- Job: hold a swivelling bearing insert above a machine frame. 100,000 a year.
- Datum: frame face, midway between the bolts; front is the insert's screw end.
- Frame: two slots 17 x 21 mm, 127 mm apart, for M14 or 1/2 in bolts clamping up to 31.5 kN each.
- Insert: steel sphere 71.994 mm, ring 20 mm wide, centre 47.6 mm up. Fit 0 to 0.02 mm tight; tilts 3 degrees; must be replaceable.
- Its inner ring is 47 mm across and reaches 25.4 mm forward, 17.5 mm back.
- Its grease groove lies 5.8 mm forward of centre. A 1/4-28 nipple, thread 6.4 mm long, feeds it.
- Its stop pin stands 1 mm proud, 5.9 mm behind centre and 6 degrees above level; creep must end within 25 degrees.
- Loads: 15.2 kN down, 3 kN along the shaft.
- Room: 185 mm long, 105 mm high. Outdoors, -10 to 80 °C.

The sphere must be wrapped on both sides, yet come out again. I keep the housing in one piece and cut two loading slots, 22 mm wide, from the rear face to the seat's middle. The 20 mm ring enters edgewise and swings square. The slots lie level with the shaft, away from the downward load, and their walls also stop the pin.

Grey iron casts well and expands nearly like the steel insert. Sand casting gives the feet, slots and arch together, with 2 degrees of draft on the bore. The sole is then milled and the seat bored to 71.984 mm.

The arch leaves 9.5 mm of iron over the seat's middle. Each hollow foot keeps a boss with a 5 mm wall round its slot, so the bolt clamps iron down to the frame. The leaning port breaks into a groove 2.65 mm wide in the seat, which passes grease to the insert.

The part in CadQuery (millimetres):

```python
"""Housing."""

from math import radians, tan
import cadquery as cq

CENTRE_H = 47.6  # UCP 207
BOLT_SPAN, SLOT_L, SLOT_W = 127, 21, 17  # UCP 207, for M14 or 1/2 in bolts
LENGTH, WIDTH = 167, 48
FOOT_GAP, TOE_H, FOOT_SLOPE, FOOT_CROWN, TOE_R = 56, 14.5, 3, 1.2, 6
PAD_H, PAD_W, PAD_SLOPE, PAD_R, PAD_BLEND = 19, 28.5, 35, 3.5, 1.5
ARCH_R, ARCH_W, ARCH_CROWN, FACE_LEAN, LEG_LEAN = 45.5, 40, 1.6, 4, 3
WEB_R, WEB_W, RELIEF_H = 46, 35, 1.2
MOUTH_R, MOUTH_Y, LIP_R = 37.7, 11, 1.2
EDGE_R, DRAFT = 2, 2
HOLLOW_X, HOLLOW_L, HOLLOW_W, HOLLOW_H = 59.5, 35, 36, 7  # under each foot
BOSS_WALL, RIB_W = 5, 14  # round the bolt slot and across the hollow, down to the sole: they bear the bolt's preload
LOADING_D, LOADING_W = 75, 22  # loading slots in the rear face
SOLE_STOCK, CAST_BORE, CAST_BORE_W = 3, 65, 18.6  # as cast
SEAT_D, SEAT_GRIP = 72, 0.01  # UC 207 sphere, K7, matched to its insert 0 to 0.02 tight
GREASE_Y, GROOVE_W, GROOVE_D = 5.8, 2.65, 74  # grease groove
NIPPLE_LEAN = 45
PORT_TAP_L, PORT_DRILL, PORT_DRILL_L = 7.2, 5.5, 8.6  # the drill breaks into the grease groove
OUTER_D = SEAT_D - 0.006
NIPPLE_D = 6.35
SEAT_BORE = OUTER_D - SEAT_GRIP
SHAFT = (0, 0, 0), (0, -1, 0)  # axis points on a level workplane at the shaft's height
INSERT = cq.Location((0, 0, CENTRE_H), (90, 0, 0))


def slope(angle):
    return tan(radians(angle))


def radial(angle, radius, z=0):
    """A place on the insert whose z points away from the shaft."""
    return cq.Location((0, 0, z), (0, 0, angle)) * cq.Location((0, 0, 0), (0, 90, 0)) * cq.Location((0, 0, radius))


NIPPLE_PLACE = INSERT * radial(90 - NIPPLE_LEAN, ARCH_R, GREASE_Y)


def seam(body, *parts):
    """The edges of a body that none of its parts had: those where the parts meet."""
    edges = cq.Compound.makeCompound(body.edges().vals())
    return edges.cut(*[e for part in parts for e in part.edges().vals()]).Edges()


def drilled(d, depth):
    """The room that a 118 degree drill leaves under z = 0."""
    return (
        cq.Workplane("XZ")
        .polyline([(0, 0), (0, -depth - d / 2 / slope(59)), (d / 2, -depth), (d / 2, 0)])
        .close()
        .revolve(360, (0, 0, 0), (0, 1, 0))
    )


def arch():
    """The crowned ring and its legs, thickening toward the base."""
    half, step = ARCH_W / 2 + 1, (WIDTH - WEB_W) / 2
    # the web between the feet stands back from the ring
    web = (
        cq.Sketch()
        .polygon([
            (WEB_R, WEB_W / 2), (LENGTH / 2, WEB_W / 2), (LENGTH / 2, WIDTH / 2),
            (WEB_R - step, WIDTH / 2), (WEB_R, WEB_W / 2),
        ])
        .vertices(cq.selectors.NearestToPointSelector((WEB_R, WEB_W / 2, 0)))
        .fillet(EDGE_R + 0.2)
    )
    below = cq.Workplane("XY", origin=(0, 0, TOE_H - LENGTH)).box(
        2 * LENGTH, 2 * WIDTH, LENGTH, centered=(True, True, False)
    )
    recess = (
        cq.Workplane("XY", origin=(0, 0, CENTRE_H))
        .placeSketch(web)
        .revolve(360, *SHAFT)
        .intersect(below)
        .mirror("XZ", union=True)
    )

    section = (
        cq.Workplane(cq.Plane(cq.Location((0, 0, CENTRE_H), (0, -LEG_LEAN, 0))))
        .moveTo(ARCH_R - ARCH_CROWN, -half)
        .threePointArc((ARCH_R, 0), (ARCH_R - ARCH_CROWN, half))
        .lineTo(ARCH_R / 3, half)
        .lineTo(ARCH_R / 3, -half)
        .close()
    )
    ring = section.revolve(180 - 2 * LEG_LEAN, *SHAFT)
    leg = section.toPending().extrude(-1.2 * CENTRE_H, combine=False)

    height = 2 * (CENTRE_H + SOLE_STOCK)
    top = ARCH_W / 2 - height * slope(FACE_LEAN)
    faces = (
        cq.Workplane("YZ")
        .polyline([
            (-ARCH_W / 2, -SOLE_STOCK), (ARCH_W / 2, -SOLE_STOCK),
            (top, height - SOLE_STOCK), (-top, height - SOLE_STOCK),
        ])
        .close()
        .extrude(LENGTH / 2, both=True)
    )
    solid_arch = (
        ring.union(leg)
        .union(leg.mirror("YZ"))
        .union(cq.Workplane("XY").box(ARCH_R, 2 * half, 2 * CENTRE_H + ARCH_R))
        .intersect(faces)
        .faces("<Y or >Y")
        .edges("not <Z")
        .fillet(EDGE_R)
    )
    part = solid_arch.cut(recess)
    lips = [e for e in seam(part, solid_arch, recess) if abs(e.Center().x) < 1 and e.Center().z > 0]
    return part.newObject(lips).fillet(LIP_R)


def foot():
    """The right foot, crowned about the parting plane y = 0 for draft."""
    toe, heel, half = LENGTH / 2, FOOT_GAP / 2, WIDTH / 2
    corner = heel + half * slope(DRAFT)
    plan = (
        cq.Sketch()
        .arc((toe - FOOT_CROWN, -half), (toe, 0), (toe - FOOT_CROWN, half))
        .segment((corner, half))
        .segment((heel, 0))
        .segment((corner, -half))
        .close()
        .assemble()
        .vertices(">X")
        .fillet(TOE_R)
        .reset()
        .vertices(">>X[1]")
        .fillet(EDGE_R + 0.5)
        .reset()
    )
    top = (
        cq.Workplane("YZ", origin=(toe + 1, 0, 0))
        .moveTo(-half - 1, TOE_H - FOOT_CROWN)
        .threePointArc((0, TOE_H), (half + 1, TOE_H - FOOT_CROWN))
        .lineTo(half + 1, -TOE_H)
        .lineTo(-half - 1, -TOE_H)
        .close()
        .val()
    )
    crown = cq.Solid.extrudeLinear(top, [], cq.Vector(-toe, 0, toe * slope(FOOT_SLOPE)))
    return (
        cq.Workplane("XY", origin=(0, 0, -SOLE_STOCK))
        .placeSketch(plan)
        .extrude(2 * TOE_H)
        .intersect(cq.Workplane(obj=crown))
        .faces(">Z")
        .edges()
        .fillet(EDGE_R)
    )


def pad():
    """The raised seat of the right bolt's washer, which runs into the leg."""
    rise = PAD_H - TOE_H + FOOT_CROWN
    width = PAD_W + 2 * rise * slope(PAD_SLOPE)
    right = cq.Workplane("XY", origin=(ARCH_R - EDGE_R, 0, 0)).box(
        LENGTH, LENGTH, LENGTH, centered=(False, True, True)
    )
    return (
        cq.Workplane("XY", origin=(0, 0, PAD_H - rise))
        .slot2D(BOLT_SPAN + width, width)
        .extrude(rise, taper=PAD_SLOPE)
        .faces(">Z")
        .edges()
        .fillet(PAD_R)
        .intersect(right)
    )


def hollow():
    """The cored room under the right foot, which leaves a ribbed boss standing round the bolt slot, and that slot."""
    plan = (
        cq.Sketch()
        .push([(HOLLOW_X, 0)])
        .rect(HOLLOW_L, HOLLOW_W)
        .reset()
        .push([(BOLT_SPAN / 2, 0)])
        .slot(SLOT_L - SLOT_W, SLOT_W + 2 * BOSS_WALL, mode="s")
        .rect(RIB_W, WIDTH, mode="s")
        .reset()
        .vertices()
        .fillet(EDGE_R + 0.5)
        .reset()
    )
    bolt_slot = (
        cq.Workplane("XY", origin=(BOLT_SPAN / 2, 0, -SOLE_STOCK))
        .slot2D(SLOT_L, SLOT_W)
        .extrude(SOLE_STOCK + PAD_H)
    )
    return (
        cq.Workplane("XY", origin=(0, 0, -SOLE_STOCK))
        .placeSketch(plan)
        .extrude(SOLE_STOCK + HOLLOW_H)
        .faces(">Z")
        .edges()
        .fillet(EDGE_R)
        .union(bolt_slot)
    )


def loading_slots():
    """The way by which the insert enters edgewise, from the rear face to the seat's middle."""
    outline = (
        cq.Sketch()
        .circle(LOADING_D / 2)
        .rect(LOADING_W, 2 * ARCH_R, mode="i")
        .vertices()
        .fillet(EDGE_R + 0.5)
        .reset()
    )
    return (
        cq.Workplane("ZX", origin=(0, 0, CENTRE_H))
        .placeSketch(outline)
        .extrude(WIDTH / 2, taper=-DRAFT)
        .faces("<Y")
        .edges()
        .fillet(EDGE_R)
    )


def casting():
    """The housing as the pattern forms it, before cores and machining."""
    ring, right_foot, right_pad, slots = arch(), foot(), pad(), loading_slots()
    heel, half = FOOT_GAP / 2, WIDTH / 2

    left_foot = right_foot.mirror("YZ")
    part = ring.union(right_foot).union(left_foot)
    joints = [e for e in seam(part, ring, right_foot, left_foot) if e.Center().z > 0]
    footed = part.newObject(joints).fillet(EDGE_R)

    left_pad = right_pad.mirror("YZ")
    part = footed.union(right_pad).union(left_pad)
    padded = part.newObject(seam(part, footed, right_pad, left_pad)).fillet(PAD_BLEND)

    # bore, and a mouth on each face
    profile = (
        cq.Sketch()
        .polygon([
            (0, 0),
            (CAST_BORE / 2, 0),
            *[(r + y * slope(DRAFT), y) for r, y in
              ((CAST_BORE / 2, CAST_BORE_W / 2), (MOUTH_R, MOUTH_Y), (MOUTH_R, half))],
            (0, half),
            (0, 0),
        ])
        .vertices(">>Y[2]")
        .fillet(EDGE_R)
        .reset()
    )
    bore = (
        cq.Workplane("XY", origin=(0, 0, CENTRE_H))
        .placeSketch(profile)
        .revolve(360, *SHAFT)
        .mirror("XZ", union=True)
    )
    part = padded.cut(bore)
    part = part.newObject(seam(part, padded, bore)).fillet(LIP_R)

    # arched relief under the web
    vaults = []
    for y in (0, half):
        x, z = heel - 1 + y * slope(DRAFT), y * slope(DRAFT)
        vaults.append(
            cq.Workplane("XZ", origin=(0, -y, 0))
            .moveTo(-x, z)
            .threePointArc((0, RELIEF_H + z), (x, z))
            .lineTo(x, -TOE_H)
            .lineTo(-x, -TOE_H)
            .close()
            .val()
        )
    relief = cq.Workplane(obj=cq.Solid.makeLoft(vaults, True))
    return part.cut(relief).cut(relief.mirror("XZ")).cut(slots)


blank, room, port = casting(), hollow(), drilled(PORT_DRILL, PORT_DRILL_L)
above = cq.Workplane("XY").box(2 * LENGTH, 2 * LENGTH, LENGTH, centered=(True, True, False))
seat = cq.Workplane(cq.Plane(INSERT)).sphere(SEAT_BORE / 2)
groove = (
    cq.Workplane(cq.Plane(INSERT))
    .workplane(offset=GREASE_Y)
    .circle(GROOVE_D / 2)
    .extrude(GROOVE_W / 2, both=True)
)
tapping = cq.Workplane(cq.Plane(NIPPLE_PLACE)).circle(NIPPLE_D / 2).extrude(-PORT_TAP_L)

result = (
    blank.cut(room)
    .cut(room.mirror("YZ"))
    .intersect(above)
    .cut(seat)
    .cut(groove)
    .cut(cq.Workplane(obj=port.val().moved(NIPPLE_PLACE)))
    .cut(tapping)
)
```
